- Closes the battery hatch of a survey boat, inside an electronics box. Opened and shut by hand, without tools.
- Datum: the hatch ring's top face, on its axis.
- The ring has an M170 × 3 internal thread from 7 to 18.5 mm below the datum, and a clear 170.4 mm mouth above it.
- A greased silicone O-ring, 40 Shore A, 170 mm bore and 2.5 mm thick, lies in a recess 176.4 mm across and 2.1 mm deep at the datum.
- The ring is plastic; expect slight ovality, warmth and grit.
- Above the datum, the heads of the ring's own screws leave 93 mm of radius.
- About 3 N m by hand.
- Yearly need: 150.

A screw lid shuts evenly on its O-ring and needs no tool. At 150 a year an injection mould with a thread this size would not pay, so the lid is turned from ABS bar and its pockets are milled.

A 184 mm flange covers the O-ring's recess and stays within the 93 mm radius. It comes to rest on the ring's face, so the 2.5 mm cord is squeezed to 2.1 mm and no further. A 170 mm land inside the cord keeps it in place.

The thread is cut at 169.4 mm, 0.6 mm under size, so an oval ring or some grit does not jam it. A 165 mm relief above it gives the tool its run-out.

Four pockets, 9 mm deep, take the fingers. The underside is hollowed 12 mm to save weight, which leaves 4 mm under the pockets.

The part in build123d (millimetres):

```python
"""Hatch lid."""

from build123d import *

UP = (Align.CENTER, Align.CENTER, Align.MIN)
DOWN = (Align.CENTER, Align.CENTER, Align.MAX)
HATCH_THREAD = 170
LID_THREAD = HATCH_THREAD - 0.6  # play at crest and flanks, for an oval ring, a warm lid and grit
RING = dict(flange=206, flats=184, flange_t=6, spigot=178, depth=12.5, seat=176.4, seat_depth=2.1, mouth=170.4, mouth_depth=7)
HATCH_LID = dict(flange=184, flange_t=4, relief=6, relief_d=165, depth=21, hollow=154, hollow_depth=12)
FINGER_POCKET, FINGER_RADIUS = (24, 36, 9), 46

size, land = HATCH_LID, RING["seat_depth"]
with BuildPart() as lid:
    Cylinder(size["flange"] / 2, size["flange_t"], align=UP)
    Cylinder(HATCH_THREAD / 2, land, align=DOWN)
    Cylinder(size["relief_d"] / 2, size["depth"], align=DOWN)
    with Locations((0, 0, -size["depth"])):
        Cylinder(LID_THREAD / 2, size["depth"] - land - size["relief"], align=UP)
        chamfer([lid.edges().sort_by(Axis.Z)[k] for k in (0, -1)], 2)
        Hole(size["hollow"] / 2, size["hollow_depth"])
    with BuildSketch(Plane.XY.offset(size["flange_t"])), PolarLocations(FINGER_RADIUS, 4):
        RectangleRounded(*FINGER_POCKET[:2], 8)
    extrude(amount=-FINGER_POCKET[2], mode=Mode.SUBTRACT)

result = lid.part
```
